Please design the liner that holds an arm prosthesis on an upper-arm limb by suction. Heights are above the elbow axis, radii from the limb's axis.

- Limb cast: rounded end at 71; radius 25 at 92, 31.5 at 128, 37.7 at 153 mm. The liner ends at 158 mm, where a silicone brim seal snaps on and seals.
- Two electrodes, 27 × 18 × 10 mm with contacts that stand 1 mm out of the skin face, long side upright, on opposite sides at height 106, skin face at radius 27.2 and leaning 8°. Each has a 3 mm rubber leg, 6 mm long, at both ends, 5 mm outside its skin face, and a 2 mm sealing skirt all round.
- Valve: 10 mm body, 7 mm long, its flange seated at radius 34, height 90.
- Outer socket: three M3 screws at height 132, 120° apart, meeting the liner at radius 40.
- Angles, anticlockwise from the triceps electrode as seen from above: screws at 30°, 150° and 270°, valve at 60°, where a fingertip reaches its button through a 15 mm hole in the outer socket.

The inside of the outer socket has radius 37 at height 76 and 41.5 at 140. Arm and load pull 45 N, about 13 kPa over the seal's lip of 33.5 mm radius. The limb must not turn inside. 120 a year, each to its own cast.

Every liner follows a different cast, so a mould would serve one wearer. I print it in PA12 powder and seal it with lacquer, because the printed wall alone cannot be trusted to hold 13 kPa.

The wall is 3 mm. It thins to 1.5 mm at the seal's undercut, and to 0.7 mm at the top of the valve's pocket, which has suction on both sides. At a radius of 35 mm the suction stresses the round wall by only 0.013 × 35 / 3 = 0.15 MPa, and at the undercut by 0.013 × 38 / 1.5 = 0.33 MPa. Two hollowed flats narrow the inside to 48 mm at height 118, and these keep the limb from turning. The suction bends them: at their widest, near height 134, a strip 40 mm wide, free to tilt at its edges, sees 0.75 × 0.013 × 40² / 3² = 1.7 MPa. Printed PA12 bears over 40 MPa, so stiffness and handling govern.

Each electrode sits in a frame whose opening is 1.5 mm larger all round. The 2 mm skirt is squeezed by 0.5 mm there and seals. The legs snap through 2.2 mm slots into 3 mm channels, so an electrode goes in from outside without tools.

Three 9 mm bosses take melted-in M3 inserts. The valve has a 15 mm boss, with a 4 mm hole to the inside. At the brim a 0.6 mm undercut, 2 mm high, keeps the seal.

CAD program (build123d, mm):

```python
"""Inner socket."""

import math
from collections import namedtuple
from build123d import *

PX = (1, 0, 0)
NZ = (0, 0, -1)
CUT = Mode.SUBTRACT
PITCH = {1.6: 0.35, 2: 0.4, 2.5: 0.45, 3: 0.5, 4: 0.7, 5: 0.8, 6: 1}  # ISO 261 coarse threads
Bore = namedtuple("Bore", "at along d depth kind blind sink pitch", defaults=("drill", False, 0, 0))  # kind: drill, flat, ream, bore or tap


def polar(r, angle):
    return r * math.cos(math.radians(angle)), r * math.sin(math.radians(angle))


LINER_WALL = 3
LINER = [(28, 92), (31.5, 112), (34.5, 128), (38.2, 142), (40.7, 153), (41.7, 166)]
LINER_TIP = 68
BRIM_Z = 158
LINER_WAIST = (27, 118, 50)  # two flats that grip the limb beside the bone: y, z, radius
SEAL_SEAT = (39.9, 6)
SEAL_BEAD = (0.6, 2)
VALVE_ANGLE, VALVE_Z, VALVE_SEAT_R, VALVE_D, VALVE_L, VALVE_BOSS = 60, 90, 34, 10, 7, 15
SOCKET_SCREW_Z = 132
SOCKET_SCREW_ANGLES = (30, 150, 270)
LINER_BOSS_R = 40
ELECTRODE, ELECTRODE_Z, ELECTRODE_R, ELECTRODE_LEAN = (27, 18, 9), 106, 27.2, 8
LEG_D, LEG_L, LEG_Z, ELECTRODE_CORNER, SKIRT, SKIRT_SQUEEZE = 3, 6, 5, 3, (2, 1, 3.3), 0.5  # skirt: width, from, to


def facing(at, z_dir, x_dir=None):
    return Plane(origin=Vector(*at), x_dir=x_dir, z_dir=Vector(*z_dir)).location


def spot(frame, *point):
    return [round(v, 4) for v in (frame * Pos(*point)).position]


def way(frame, direction):
    return list((frame * Pos(*direction)).position - frame.position)


ELECTRODE_PLACES = [Rot(0, 0, a) * Pos(ELECTRODE_R, 0, ELECTRODE_Z) * Rot(0, 90 + ELECTRODE_LEAN, 0) for a in (0, 180)]  # triceps, biceps
VALVE_PLACE = Rot(0, 0, VALVE_ANGLE) * facing((VALVE_SEAT_R, 0, VALVE_Z), PX)


def outline(*corners):
    """The face inside corners (x, y) or (x, y, fillet radius)."""
    face = Face(Wire.make_polygon([c[:2] for c in corners]))
    for x, y, radius in (c for c in corners if len(c) > 2):
        face = face.fillet_2d(radius, [face.vertices().sort_by_distance((x, y, 0))[0]])
    return face


def block(x0, x1, y0, y1, z0, z1, mode=Mode.ADD, at=Location()):
    add(at * Solid.make_box(x1 - x0, y1 - y0, z1 - z0, Plane((x0, y0, z0))), mode=mode)


def rod(at, along, d, length, mode=Mode.ADD):
    add(facing(at, along) * Solid.make_cylinder(d / 2, length), mode=mode)


def turned(profile, mode=Mode.ADD):
    """Revolves a profile of (radius, z) about z."""
    revolve(Plane.XZ * outline(*profile), Axis.Z, mode=mode)


def holes(bores, at=Location()):
    """Cuts holes; a blind thread is drilled three pitches deeper, and a blind drilled hole ends in the drill's point."""
    tools = []
    for b in bores:
        r, end = b.d / 2, b.depth + 0.05 * (not b.blind)
        side = [(b.sink / 2, -0.05), (b.sink / 2, 0), (r, b.sink / 2 - r), (r, end)] if b.sink else [(r, -0.05), (r, end)]
        if b.blind and b.kind == "tap":
            r, end = r - PITCH[b.d] / 2, end + 3 * PITCH[b.d]
            side += [(r, b.depth), (r, end)]
        point = r / math.tan(math.radians(59)) * (b.blind and b.kind in ("drill", "tap"))
        tools.append(at * facing(b.at, b.along) * Solid.revolve(Plane.XZ * outline((0, -0.05), *side, (0, end + point)), 360, Axis.Z))
    add(tools, mode=CUT)


def vase(points, inset=0.0, tip=None):
    """A solid of revolution through (radius, z), flat at the top; with tip it closes in a round end at that height."""
    line = [Vector(r - inset, 0, z) for r, z in points]
    foot, top = Vector(0, 0, tip + inset if tip else line[0].Z), Vector(0, 0, line[-1].Z)
    if tip:
        side = [Edge.make_spline([foot, *line], [Vector(PX), (line[-1] - line[-2]).normalized()], scale=False)]
    else:
        side = [Edge.make_line(foot, line[0]), Edge.make_spline(line)]
    return Solid.revolve(Face(Wire([*side, Edge.make_line(line[-1], top), Edge.make_line(top, foot)])), 360, Axis.Z).rotate(Axis.Z, 90)


def liner_body(inset=0.0):
    y, z, r = LINER_WAIST
    with BuildPart() as cup:
        add(vase(LINER, inset, LINER_TIP).rotate(Axis.Z, -90))
        for s in (1, -1):
            rod((-50, s * (y + r), z), PX, 2 * (r + inset), 100, CUT)
    return cup.part


def electrode_outline(grow=0.0):
    x, y = ELECTRODE[0] / 2 + grow, ELECTRODE[1] / 2 + grow
    return outline(*[(s * x, t * y, ELECTRODE_CORNER + grow) for s, t in ((-1, -1), (1, -1), (1, 1), (-1, 1))])


def seal_seat():
    (r, deep), (bead, high) = SEAL_SEAT, SEAL_BEAD
    return [(r, BRIM_Z), (r, BRIM_Z - deep + high), (r - bead, BRIM_Z - deep + high), (r - bead, BRIM_Z - deep)]


(long, wide, high), rim = ELECTRODE, SKIRT[0] + 1.5
with BuildPart() as liner:
    add(liner_body())
    for place in ELECTRODE_PLACES:  # frames that hold the electrodes by their legs
        block(-long / 2 - rim, long / 2 + rim, -wide / 2 - rim, wide / 2 + rim, -4, 4, at=place)
        block(-long / 2 - LEG_L - 1.5, long / 2 + LEG_L + 1.5, -4, 4, -4, LEG_Z + 3, at=place)
    for angle in SOCKET_SCREW_ANGLES:
        rod((*polar(LINER_BOSS_R, angle), SOCKET_SCREW_Z), (*polar(-1, angle), 0), 9, 13)
    rod(spot(VALVE_PLACE, 0, 0, 0), way(VALVE_PLACE, NZ), VALVE_BOSS, 12)
    add(liner_body(LINER_WALL), mode=CUT)
    turned([(0, BRIM_Z), *seal_seat(), (50, BRIM_Z - SEAL_SEAT[1]), (50, 200), (0, 200)], CUT)
    holes([Bore((0, 0, 0), NZ, VALVE_D + 0.2, VALVE_L + 0.3, "flat", True)], VALVE_PLACE)
    holes([Bore((0, 0, 0), NZ, 4, 15)], VALVE_PLACE)
    for place in ELECTRODE_PLACES:
        extrude(place * electrode_outline(SKIRT[0] - SKIRT_SQUEEZE), high, both=True, mode=CUT)
        holes([Bore((-long / 2 - LEG_L - 0.2, 0, LEG_Z), PX, LEG_D, long + 2 * LEG_L + 0.4)], place)
        block(-long / 2 - LEG_L - 0.25, long / 2 + LEG_L + 0.25, -1.1, 1.1, LEG_Z, high, CUT, place)
    for angle in SOCKET_SCREW_ANGLES:
        rod((*polar(LINER_BOSS_R, angle), SOCKET_SCREW_Z), (*polar(-1, angle), 0), 4, 4.6, CUT)

result = liner.part
```
